The domed lid of an outdoor cargo robot needs an underside that closes it and presses a hollow seal, 10 mm wide and 9 high on a path of 472 x 412 mm, onto the bin's brim. Taking the lower edge of the lid's 3 mm skin (about 642 x 504 mm) as datum, the brim lies 11 mm higher when the lid is shut, and the seal should be squeezed by a third. Two hinge arms with ends of 19 x 16 mm pass through to a plate inside the lid, 268.5 mm behind its middle and 62 to each side; a latch part is held by two M4 screws 32 mm apart, 269 mm ahead, and 50 liners a year are wanted.

Squeezed by a third, the 9 mm seal is 6 high, so its seat must lie 11 + 6 = 17 mm above the skin's edge. That makes the liner a recessed tray: a narrow flange to bond the skin on, a slope, a flat land for the seal, and a dish.

It is formed from ABS, with a 2 mm wall, then routed. The slope runs in by 22 mm over 19 mm of height, so the part leaves its tool easily and the fold stiffens the lid's edge. The dish goes 12 mm further up and gives the cargo 18 mm of room above the brim.

The flange stops 1 mm inside the skin's outline, so the joint's edge does not show. Openings of 22 × 19 mm leave 1.5 mm round each hinge arm, which bears on the plate and not on the plastic. The latch's screws get 4.5 mm holes.

The model, in FreeCAD:

```python
"""Lid liner."""

import math

import FreeCAD as App
import Part
from FreeCAD import Vector

HINGE_X = 306
CLAW_X = -269
PLAN_A, PLAN_B, SIDE_R, END_R, CORNER_R = 321, 252, 1800, 900, 160
LINER_T, LINER_EDGE, LAND_H, LINER_SLOPE, DISH_H = 2, 1, 17, (8, 30), 12
MOUTH = (243, 213, 110)  # the rim's opening: half length, half width, corner radius
CRANK_Y = 62
CRANK_W = 16
CRANK_LIMB = (28, 47)
CRANK_BOLT_X = HINGE_X - sum(CRANK_LIMB) / 2
STRIKER_SCREW_Y = 16


def drilled(shape, d, depth, places):
    """Holes in the shape, each down the z axis of its place."""
    return shape.cut([Part.makeCylinder(d / 2, depth, Vector(x, y, z - depth)) for x, y, z in places])


def corner_centre(a=PLAN_A, b=PLAN_B):
    """The centre of the corner arc that touches both the side arc and the end arc."""
    side, end = Vector(0, b - SIDE_R, 0), Vector(a - END_R, 0, 0)
    r1, r2, d = SIDE_R - CORNER_R, END_R - CORNER_R, (end - side).Length
    way = (end - side) * (1 / d)
    along = (r1**2 - r2**2 + d**2) / (2 * d)
    return side + way * along + Vector(way.y, -way.x, 0) * math.sqrt(r1**2 - along**2)


def plan(inset=0, z=0, a=PLAN_A, b=PLAN_B):
    """The body's outline from above."""
    c, r = corner_centre(a, b), CORNER_R - inset
    u, v = (c - Vector(a - END_R, 0, 0)).normalize(), (c - Vector(0, b - SIDE_R, 0)).normalize()
    e, m, s = c + u * r, c + (u + v).normalize() * r, c + v * r
    half = [(e.x, -e.y), (a - inset, 0), (e.x, e.y), (m.x, m.y), (s.x, s.y), (0, b - inset), (-s.x, s.y), (-m.x, m.y)]
    points = [Vector(k * x, k * y, z) for k in (1, -1) for x, y in half]
    return Part.Wire([Part.Arc(points[i], points[i + 1], points[(i + 2) % 16]).toShape() for i in range(0, 16, 2)])


def rounded_rectangle(length, width, r, centre):
    """A level rectangle with round corners about its centre."""
    x, y = length / 2 - r, width / 2 - r
    arcs = []
    for i, (cx, cy) in enumerate([(x, y), (-x, y), (-x, -y), (x, -y)]):
        angles = [math.radians(90 * i + turn) for turn in (0, 45, 90)]
        arcs.append([centre + Vector(cx + r * math.cos(t), cy + r * math.sin(t), 0) for t in angles])
    edges = []
    for i, arc in enumerate(arcs):
        edges.append(Part.Arc(*arc).toShape())
        edges.append(Part.LineSegment(arc[2], arcs[(i + 1) % 4][0]).toShape())
    return Part.Wire(edges)


def mouth(inset=0, z=0):
    """The outline of the cargo opening."""
    return rounded_rectangle(2 * (MOUTH[0] - inset), 2 * (MOUTH[1] - inset), MOUTH[2] - inset, Vector(0, 0, z))


SIDES = (-1, 1)


def level_faces(shape):
    """The flat, level faces from the lowest to the highest."""
    flat = [f for f in shape.Faces if isinstance(f.Surface, Part.Plane) and abs(f.Surface.Axis.z) > 0.9999]
    return sorted(flat, key=lambda f: f.CenterOfMass.z)


def inner_edges(face):
    """The edges of the openings in a face."""
    outer = face.OuterWire
    return [e for w in face.Wires if not w.isSame(outer) for e in w.Edges]


def liner_body(grow, edge, below):
    """The space under the lid's liner, grown by a wall: flange, slope, seal land and dish."""
    foot, land, shift = grow - LINER_T, LAND_H + grow, grow / 3
    body = Part.Face(plan(edge, foot - below)).extrude(Vector(0, 0, below))
    slope = Part.makeLoft([plan(LINER_SLOPE[0] - shift, foot), plan(LINER_SLOPE[1] - shift, land)], True, True)
    raised = Part.makeLoft([mouth(14 - shift, land), mouth(30 - shift, land + DISH_H)], True, True)
    body = body.fuse(slope).fuse(raised).removeSplitter()
    _, flange, seat, dish = level_faces(body)
    body = body.makeFillet(6 - grow, inner_edges(flange) + inner_edges(seat))
    _, flange, seat, dish = level_faces(body)
    return body.makeFillet(4 + grow, seat.OuterWire.Edges + dish.Edges)


def liner_openings(height):
    outlines = [rounded_rectangle(22, CRANK_W + 3, 2.5, Vector(CRANK_BOLT_X, k * CRANK_Y, 0)) for k in SIDES]
    return [Part.Face(outline).extrude(Vector(0, 0, height)) for outline in outlines]


liner = liner_body(LINER_T, LINER_EDGE, 8)
liner = liner.cut(liner_body(0, -10, 12))
liner = liner.cut(liner_openings(40))
liner = drilled(liner, 4.5, 30, [(CLAW_X, k * STRIKER_SCREW_Y, 30) for k in SIDES])

result = liner
Part.show(result)
```
